This part carries the four fingers of a gripper for tea cups, and lets each be set in or out for another vessel. We build 1,000 a year.

Use the tool axis and the finger-side face as datum. Fingers stand at 0°, 90°, 180° and 270°, with their centres anywhere from 47 to 62 mm out. Each finger's holder has a foot 22 mm long and 30 mm wide, with a guide tongue 21.7 mm wide and 2 mm high. From the other side a bolt with a 27 mm collar clamps it; the bolt's 16 mm neck is 3.8 mm high and must not touch the tongue. Four posts, 7 mm across with M4 threads, hold the part on a 56 mm circle, midway between the fingers. On the posts' side, an air fitting stands on two M2.5 spacers, on a 22 mm circle at 45° and 225°.

Guests may touch it. It should survive a 50 N knock at an arm's tip.

Everything here lies in one plane, so I cut it by laser from 6061 plate; only the rounded rim, the slots' edges and two M2.5 threads need the mill.

Tongue and neck take 5.8 mm of the thickness between them. Plate of 6.35 mm leaves 0.55 mm, so the bolt clamps the plate and not the tongue.

The four slots are 22 mm wide and run from 18 to 83 mm out. With a 22 mm long tongue and rounded slot corners, a finger can stand from about 31 to 70 mm, more than asked. The arms are 44 mm wide, which leaves 11 mm beside each slot for the collar and the holder's foot. A 50 N knock at the tip bends these two strips at the inner end with 50 × 72 / (2 × 11 × 6.35² / 6) = 24 MPa, or about 26 with the rounded rim and the slots' chamfers taken off.

The arms end in blunt points, with 6 mm corners and a 2 mm radius along both edges, for the sake of hands. A guest's fingertip also fits into the slots' open ends, where plainly cut edges would be sharp. So the slots have a 0.5 mm chamfer on both faces; the collar, whose own edge is chamfered by 0.5 mm too, still bears on 1.5 mm at each side. The post holes are 4.8 mm, so the four M4 screws find their threads.

The model, in CadQuery:

```python
"""Gripper cross. The posts' side lies at z = 0, and the finger-side face, the datum, at z = 6.35."""

import cadquery as cq

SMALL = 2.5  # thread for the air fitting's spacers
POST_PCD = 56
CROSS_R, CROSS_W, CROSS_T, CROSS_POINT, CROSS_CORNER, CROSS_EDGE = 94, 44, 6.35, 7, 6, 2
SLOT_W, SLOT_FROM, SLOT_TO, SLOT_EDGE = 22, 18, 83, 0.5
UNION_PCD = 22


def cross_blank():
    """Four arms, each ending in a blunt point."""
    half, corner = CROSS_W / 2, CROSS_R - CROSS_POINT
    bar = (
        cq.Workplane("XY")
        .polyline([
            (CROSS_R, 0), (corner, half), (-corner, half),
            (-CROSS_R, 0), (-corner, -half), (corner, -half),
        ])
        .close()
        .extrude(CROSS_T)
    )
    return bar.union(bar.rotate((0, 0, 0), (0, 0, 1), 90)).edges("|Z").fillet(CROSS_CORNER)


slots = (
    cq.Workplane("XY")
    .polarArray((SLOT_FROM + SLOT_TO) / 2, 0, 360, 4)
    .rect(SLOT_TO - SLOT_FROM, SLOT_W)
    .extrude(CROSS_T)
    .edges("|Z")
    .fillet(3)
)

cross = cross_blank().faces("|Z").edges().fillet(CROSS_EDGE).cut(slots)
slot_rims = [wire for face in cross.faces("|Z").vals() for wire in face.innerWires()]
cross = cross.newObject([edge for rim in slot_rims for edge in rim.Edges()]).chamfer(SLOT_EDGE)  # a fingertip fits into the slots

result = (
    cross.faces(">Z")
    .workplane(origin=(0, 0, CROSS_T))
    # posts
    .polarArray(POST_PCD / 2, 45, 360, 4)
    .hole(4.8)
    # union's spacers
    .polarArray(UNION_PCD / 2, 45, 360, 2)
    .hole(SMALL)
)
```
